A survey aircraft's canopy drops on from above and must snap shut by itself. One sliding piece locks it and is pulled aft by a finger. Datum: y = 0 at the finger grip's centre when shut, aft positive; z = 0 at the sill's top.

- Sill: 3 mm thick; the front edge of its opening is at y -41.
- Guide in the canopy: channel 3.6 mm wide, z -18.6 to -1, y -37 to 71.5.
- Spring: inside diameter 4.5 mm, axis at z -7, front end at y 61 when shut. It pushes forward with 2.6 N, and 7 N after 10 mm.
- Canopy frame: z 0 to 3, slot 4.2 mm wide, y -6 to 16. It stops the travel at both ends, 10 mm apart.
- Canopy skin: near z 32, slot 4.6 mm wide, y -4 to 14.
- Gloved fingers, dust, outdoor use.
- 150 a year.

Bolt, stop and grip all lie in one plane, so a single flat profile does the job. I laser-cut it from 3 mm aluminium 6061-T6, tumble the edges and anodise it black. It has 0.3 mm of play each side in the channel.

The bar is 17 mm high and bears over 98 mm. A 10 N pull near the top of the grip, about 54 mm above the bar's middle, then loads the bar's ends with only 5.5 N, so it should not jam.

The nose reaches 4 mm under the sill with 0.6 mm of height to spare. Its front slopes 5 mm over 13 mm, about 21° from vertical. The slope's foot lies 1 mm behind the sill's edge, so the canopy's own descent pushes the slider back.

A 12 mm wide mast meets both ends of the frame's slot. Above it the grip narrows to 4 mm for the canopy's slot and ends at z 46. A tongue 2.8 mm high and 7 mm long centres the spring.

CAD program (OpenSCAD, mm):

```openscad
// Latch slider. Bolt and handle in one, drawn shut, with the brief's y and z as its x and y: the grip's centre is at x = 99, the sill's top at y = 140. Its nose snaps under the sill.

$fn = 96;

PLY = 3;
SILL_Z = 140;
LATCH_Y = 99;
LATCH_T = 3;
HANDLE_W = 4;
HANDLE_TOP = 186;
HANDLE_R = 1.5;
LATCH_PLAY = 0.3;
LATCH_Z = 133;
LATCH_H = 17;
MAST_W = 12;
MAST_Z = 165;
LINER_T = 1;
NOSE_PLAY = 0.6;
NOSE_CHAMFER = 1;
LATCH_BAR_Y = [54, 62, 160];  // nose, shoulder and tail
LATCH_RAMP = [5, 13];         // the lead-in's run and rise, 21 degrees
SPRING_TONGUE = 7;

nose = LATCH_BAR_Y[0];
shoulder = LATCH_BAR_Y[1];
tail = LATCH_BAR_Y[2];
run = LATCH_RAMP[0];
rise = LATCH_RAMP[1];
top = SILL_Z - LINER_T - LATCH_PLAY;
catch = SILL_Z - PLY - NOSE_PLAY;
bottom = top - LATCH_H;

// One side of the mast, from the bar up to the rounded end of the handle
mast = [
    [MAST_W / 2, top],
    [MAST_W / 2, SILL_Z + PLY + 0.5],
    [HANDLE_W / 2, MAST_Z],
    for (a = [0 : 3.75 : 90])
        [HANDLE_W / 2 - HANDLE_R + HANDLE_R * cos(a),
         HANDLE_TOP - HANDLE_R + HANDLE_R * sin(a)]
];

module slider_outline() {
    polygon([
        [nose + NOSE_CHAMFER, catch],
        [nose, catch - NOSE_CHAMFER],
        [nose, bottom + rise],
        [nose + run, bottom],
        [tail, bottom],
        [tail, top],
        for (p = mast) [LATCH_Y + p[0], p[1]],
        for (i = [len(mast) - 1 : -1 : 0]) [LATCH_Y - mast[i][0], mast[i][1]],
        [shoulder, top],
        [shoulder, catch]
    ]);
}

module spring_tongue() {
    r = (LATCH_T - 0.2) / 2;
    translate([tail, LATCH_Z])
        hull()
            for (side = [-1, 1])
                translate([side * (SPRING_TONGUE - r), 0])
                    circle(r);
}

linear_extrude(LATCH_T)
    union() {
        slider_outline();
        spring_tongue();
    }
```
